- Holds one rotor's motor and shaft bearings in mesh in a toy quadcopter; 400,000 a year.
- Datum: rotor axis, x outward, z = 0 at the shell seam.
- Motor: 8.5 x 20 mm can, shaft down, axis at x -11.85, lower face at z -3.4. Its 4.1 mm pinion passes down through the part.
- Two bearings, 5 mm outside, at z -4.4 to -2.4 and 16 to 18.
- Lower shell: ledges at z -4.4, at ±20° and ±61°, with shoulders at radius 13.5; a post at x -20.5, top z 0, with a 1.3 mm pilot; a 4.7 mm post to clear at x 14.4.
- Upper shell: presses down at z 0, at (5.8, ±10.3); hangs on by two 6 mm windows, sill z 3.2, in a wall whose inside is about 14.8 mm out there, on the ±110° lines but 3 mm towards the motor.
- A gear turns below z -4.8.
- Loads: 0.78 N lift; 20 N sideways at z 36.5. Damp air, warm motor.

The mesh lives or dies by the 11.85 mm between motor and rotor, so one moulding holds both. PA6-GF30 keeps its press fits when damp and warm better than plain nylon would. One mould half forms the sleeve and the upper bearing's seat, the other the lower seat, so the halves must line up closely.

- **Tower:** 6.8 mm across at the top, with 4.96 mm seats for the bearings. With centres 20.4 mm apart, the 20 N blow puts 20 x 39.9 / 20.4 = 39 N on the upper one.
- **Sleeve:** the lowest 2.8 mm of bore is 8.42 mm and grips the can. Above that it opens, and three crush ribs keep the motor upright. A 2 mm slot from z 2 up lets this ribbed part spring; the seat below it is a closed ring. The leads leave the can's upper end and run down outside the sleeve.
- **Ring:** an arc 4.4 mm high fills the space from the ledges to the upper shell's pressure points, so the closed shells clamp it. It is notched round the 4.7 mm post.
- **Fixing:** a tab takes one 1.7 mm screw, and two hooks catch in the windows.

The part in FreeCAD (millimetres):

```python
"""Carrier. Holds motor and bearings at the gears' centre distance; glass-filled, so that damp and the motor's heat leave both seats tight"""

import math
import FreeCAD as App
import Part
from FreeCAD import Vector

WALL = 1.0
RIB = 0.9
DRAFT = 0.75
CLEAR = 1.9
MODULE = 0.3
PINION_TEETH = 11
GEAR_TEETH = 68
MOTOR_X = -MODULE * (PINION_TEETH + GEAR_TEETH) / 2
WELL_SMALL = 2.9
HOOK_ANGLE = 110
HOOK_SIDE = 3
HOOK_R = 13.9
HOOK_W = 3.6
SILL = 3.2
HOOK_CATCH = 3.45
PLATE_LOW, PLATE_TOP, TOWER_TOP, TOWER_D, TOWER_BORE = -4.4, -3.4, 18, 6.8, 3.8
SLEEVE_TOP, SLEEVE_D, RING_R, RING_HALF, TAB_X, SPOKES = 9, 10.2, 12.4, 98, -20.5, (-61, -20, 20, 61)
MOTOR_D = 8.5
MOTOR_L = 20
MOTOR_GRIP = 2.8
MOTOR_BORE = 8.42
BEARING_D = 5
BEARING_W = 2


def tan(degrees):
    return math.tan(math.radians(degrees))


def post(d, tip, root, draft=DRAFT):
    """A drafted round, d across at the height tip and widening toward the height root."""
    high = abs(root - tip)
    base, way = Vector(0, 0, tip), Vector(0, 0, root - tip)
    if draft:
        return Part.makeCone(d / 2, d / 2 + high * tan(draft), high, base, way)
    return Part.makeCylinder(d / 2, high, base, way)


def rounded(x, y, radius, z):
    """The outline of a rounded rectangle, x by y between the centres of its corners."""
    centres = ((x / 2, y / 2), (-x / 2, y / 2), (-x / 2, -y / 2), (x / 2, -y / 2))
    arcs = [Part.makeCircle(radius, Vector(cx, cy, z), Vector(0, 0, 1), 90 * i, 90 * i + 90)
            for i, (cx, cy) in enumerate(centres)]
    edges = []
    for arc, following in zip(arcs, arcs[1:] + arcs[:1]):
        edges += [arc, Part.makeLine(arc.Vertexes[-1].Point, following.Vertexes[0].Point)]
    return Part.Wire(edges)


def rib(x, y, tip, root, draft=DRAFT, radius=0):
    """A drafted block, x by y at the height tip and widening toward the height root."""
    grow = abs(root - tip) * tan(draft)
    (low, g1), (high, g2) = sorted(((tip, 0), (root, grow)))
    if radius:
        ends = [rounded(x - 2 * radius, y - 2 * radius, radius + g, z) for z, g in ((low, g1), (high, g2))]
        return Part.makeLoft(ends, True, True)
    # a wedge narrows along y, so it is made lying down and then stood up
    wedge = Part.makeWedge(-x / 2 - g1, low, -y / 2 - g1, -y / 2 - g2, -x / 2 - g2,
                           x / 2 + g1, high, y / 2 + g1, y / 2 + g2, x / 2 + g2)
    return wedge.rotated(Vector(0, 0, 0), Vector(1, 0, 0), 90)


def profile(points, y=0):
    """A face upright in the plane at y, from its x and z."""
    corners = [Vector(x, y, z) for x, z in points]
    return Part.Face(Part.makePolygon(corners + corners[:1]))


def place(shape, x, y=0, angle=0):
    """A copy moved by x and y, then turned about the z axis."""
    return shape.translated(Vector(x, y, 0)).rotated(Vector(0, 0, 0), Vector(0, 0, 1), angle)


hook = profile([(HOOK_R - 0.3, PLATE_LOW), (HOOK_R + 0.55, PLATE_LOW), (HOOK_R + 0.7, HOOK_CATCH), (HOOK_R + 1.5, HOOK_CATCH), (HOOK_R + 1.45, HOOK_CATCH + 0.4),
                (HOOK_R + 0.6, HOOK_CATCH + 1.5), (HOOK_R - 0.1, HOOK_CATCH + 1.3)], -HOOK_W).extrude(Vector(0, 2 * HOOK_W, 0))
hook = hook.common(rib(40, HOOK_W, SILL + 2, PLATE_LOW))
hook = hook.fuse(place(rib(HOOK_R - 0.2, HOOK_W - 0.4, PLATE_TOP + 0.4, PLATE_LOW), HOOK_R / 2 + 0.3)).removeSplitter()

# above its seat the motor's bore is drafted, and three crush ribs keep the can upright
relief = post(MOTOR_D + 0.04, PLATE_TOP + MOTOR_GRIP, SLEEVE_TOP, 0.55)
crush = Part.makeBox(2, 0.8, 2 * MOTOR_L, Vector(MOTOR_D / 2 - 1, -0.4, -MOTOR_L))
for angle in (0, 120, 240):
    relief = relief.cut(place(crush, 0, 0, angle))

ring = profile([(RING_R - 0.1, PLATE_LOW), (RING_R + 0.9, PLATE_LOW), (RING_R + 0.8, 0), (RING_R, 0)])
ring = ring.revolve(Vector(0, 0, 0), Vector(0, 0, 1), 2 * RING_HALF)
ring = place(ring, 0, 0, -RING_HALF)
for s in (1, -1):
    ring = ring.cut(place(rib(4, 0.4, PLATE_LOW, 1, 1), RING_R, 0, s * RING_HALF))
ring = ring.cut(place(rib(4, WELL_SMALL + 2 * RIB + 0.5, PLATE_LOW, 1, 1), RING_R))  # straddles the lower shell's 4.7 mm post

parts = [ring]
parts += [place(rib(RING_R - 2.6, RIB, -0.8, PLATE_LOW), (RING_R + 3.4) / 2, 0, angle) for angle in SPOKES]
parts.append(place(rib(4.5, RIB, SLEEVE_TOP - 1, PLATE_LOW), MOTOR_X / 2 + 0.7))
parts += [place(hook, 0, s * HOOK_SIDE, s * HOOK_ANGLE) for s in (1, -1)]
parts.append(place(post(SLEEVE_D, SLEEVE_TOP, PLATE_LOW), MOTOR_X))
parts.append(place(rib(7.2, 4.6, WALL, 0, radius=2.1), TAB_X + 1.4))
carrier = post(TOWER_D, TOWER_TOP, PLATE_LOW, 0.6).multiFuse(parts).removeSplitter()

cuts = [
    place(post(CLEAR, 0, WALL, 0), TAB_X),
    place(post(MOTOR_BORE, PLATE_TOP, SLEEVE_TOP, 0), MOTOR_X),
    place(post(MOTOR_BORE, SLEEVE_TOP - 0.5, SLEEVE_TOP, 25), MOTOR_X),
    place(relief, MOTOR_X),
    place(post(5.3, PLATE_LOW, PLATE_TOP), MOTOR_X),
    place(rib(3, 2, WALL + 1, SLEEVE_TOP), MOTOR_X - MOTOR_D / 2),  # lets the ribbed part of the sleeve spring
    post(TOWER_BORE, PLATE_LOW, TOWER_TOP, 0.55),
]
for floor, mouth in ((PLATE_LOW + BEARING_W, PLATE_LOW), (TOWER_TOP - BEARING_W, TOWER_TOP)):
    cuts.append(post(BEARING_D - 0.04, floor, mouth, 0))
    cuts.append(post(BEARING_D - 0.04, mouth + math.copysign(0.3, floor - mouth), mouth, 25))
for tool in cuts:
    carrier = carrier.cut(tool)

result = carrier.removeSplitter()
Part.show(result)
```
